Between copper at up to 340 V and the earthed steel of a motor's core, each slot needs a lining; the yearly need is 14,400. Seen along the axis, a slot runs from 12.8 to 21.8 mm radius, widens from 3.5 to 8.4 mm with straight sides, and has 0.8 mm corner radii at its back. The core is 30.5 mm long. Plastic plates with the same slots back the lining at both ends, and stops stand 2.8 mm from the core. The coil begins 16 mm from the axis and is wound in through the slot's open mouth. The supply asks for 2.5 mm of creepage to bare steel. The hottest wire reaches 141 °C, and thickness costs room for copper.

The lining must be thin, tough and good for class F, so it is 0.25 mm laminate: PET faced with aramid paper. It is cut on a steel-rule die and folded hot over a form, with one bend at each back corner of the slot. The result is a trough that covers back and sides and leaves the mouth open for winding.

Its length is 35.7 mm. That puts 2.6 mm beyond each end of the core and leaves 0.2 mm before each stop. If it slides against one stop, 2.4 mm is left at the other end; with the film's 0.25 mm edge, the path from copper to steel is then 2.65 mm, just over the creepage asked. The legs begin 13.05 mm from the axis, so they run about 2.9 mm past the coil toward the bare tooth tips.

It lies 0.02 mm off the steel, which lets it slide in endwise and still gives the copper nearly all of the slot.

The part in CadQuery (millimetres):

```python
"""Slot liner. z = 0 is its middle."""

import math
import cadquery as cq

SLOTS = 12
SHEETS, SHEET_T = 61, 0.5
STACK_L = SHEETS * SHEET_T
TOOTH_W = 3.2
SLOT_FROM = 12.8
SLOT_TO = 21.8
SLOT_R = 0.8
TIP_R = 0.25
HALF_PITCH = 180 / SLOTS
FILM_T = 0.25
FILM_PLAY = 0.02
FILM_OVER = 2.6  # at each end of the stack: with the film's edge, more than the 2.5 of creepage that a 240 V supply asks
FILM_L = STACK_L + 2 * FILM_OVER
LINER_FROM, LINER_IN = SLOT_FROM + TIP_R, FILM_PLAY + FILM_T


def tan(degrees):
    return math.tan(math.radians(degrees))


def polar(radius, degrees):
    return radius * math.cos(math.radians(degrees)), radius * math.sin(math.radians(degrees))


def flank(x, inset=0):
    """Half the width of a slot that lies along +x, less an inset square to the tooth."""
    return x * tan(HALF_PITCH) - (TOOTH_W / 2 + inset) / math.cos(math.radians(HALF_PITCH))


def liner_side(inset):
    """The tip and the fold of one leg of a slot liner, that far inside the slot."""
    tip, back = polar(inset, HALF_PITCH - 90), SLOT_TO - inset
    return [(LINER_FROM + tip[0], flank(LINER_FROM) + tip[1]), (back, flank(back, inset))]


def round_folds(body, inset):
    """Round the two folds that lie that far inside the slot."""
    folds = body.edges("|Z").filter(lambda e: abs(e.Center().x - (SLOT_TO - inset)) < 0.01)
    return folds.fillet(SLOT_R - inset)


side = liner_side(FILM_PLAY)[::-1] + liner_side(LINER_IN)[::1]
liner = (
    cq.Workplane("XY")
    .workplane(offset=-FILM_L / 2)
    .polyline(side + [(x, -y) for x, y in side[::-1]])
    .close()
    .extrude(FILM_L)
)

# The inner folds go first: the outer rounding would cut through a sharp inner corner
liner = round_folds(liner, LINER_IN)
liner = round_folds(liner, FILM_PLAY)

result = liner
```
